- The rotor of a small tethered craft turns on two angular contact bearings on a fixed steel mast. This part keeps their inner rings apart.
- Mast: 100 mm outside, in 42CrMo4.
- Inner rings: 100 mm bore, about 108.7 mm outside. Their facing sides must stand 54 mm apart, like the outer rings'.
- The outer rings' own distance piece, also in 42CrMo4, turns round it, with a 118 mm bore.
- Load: a nut clamps the stack, and up to 3.3 kN of rotor lift passes along it.
- The mast carries air at up to 155 °C, and the bearings' preload must survive that.
- Three a year.

Preload depends on this length staying in step with the outer distance piece, and the nut's clamping force on its staying in step with the mast, so the material matters more than the strength. An aluminium ring 54 mm long would outgrow the steel by about 0.06 mm over 100 °C. I use 42CrMo4, like the mast and the outer distance piece. That keeps the two pieces in step only while they are equally warm. This ring sits round the hot mast, and each 10 °C that it is warmer than the outer piece makes it over 0.006 mm longer, while the inner rings swell too. Whether the preload survives that is still open: the rotor's drag must be measured cold and after a hot run, and if it changes too much, one of the two pieces must be ground shorter to suit.

The ring is turned from tube, 54 mm long. Its two faces are then ground parallel, in one setting with those of the outer distance piece, so that the two lengths agree within 0.005 mm. Ordinary turning alone could miss by as much as the 0.06 mm that rules out aluminium. The 100.2 mm bore slides over the mast without locating on it, because the bearings do that. The outside is 107 mm, which keeps the whole face on the inner rings and leaves 5.5 mm to the distance piece that turns round it.

With 0.5 mm chamfers the end faces still have about 780 mm². The rotor's lift puts only 4 MPa on them, so there is ample room for the nut's clamping force.

The part in CadQuery (millimetres):

```python
"""Inner spacer."""

import cadquery as cq

MAST_D = 100
MAIN_BEARING = (100, 125, 13)  # 71820
HUB_H = 80

SPACER_HALF = HUB_H / 2 - MAIN_BEARING[2]

result = (
    cq.Workplane("XY", origin=(0, 0, -SPACER_HALF))
    .circle(107 / 2)
    .circle((MAST_D + 0.2) / 2)
    .extrude(2 * SPACER_HALF)
    .faces("<Z or >Z")
    .edges()
    .chamfer(0.5)
)
```
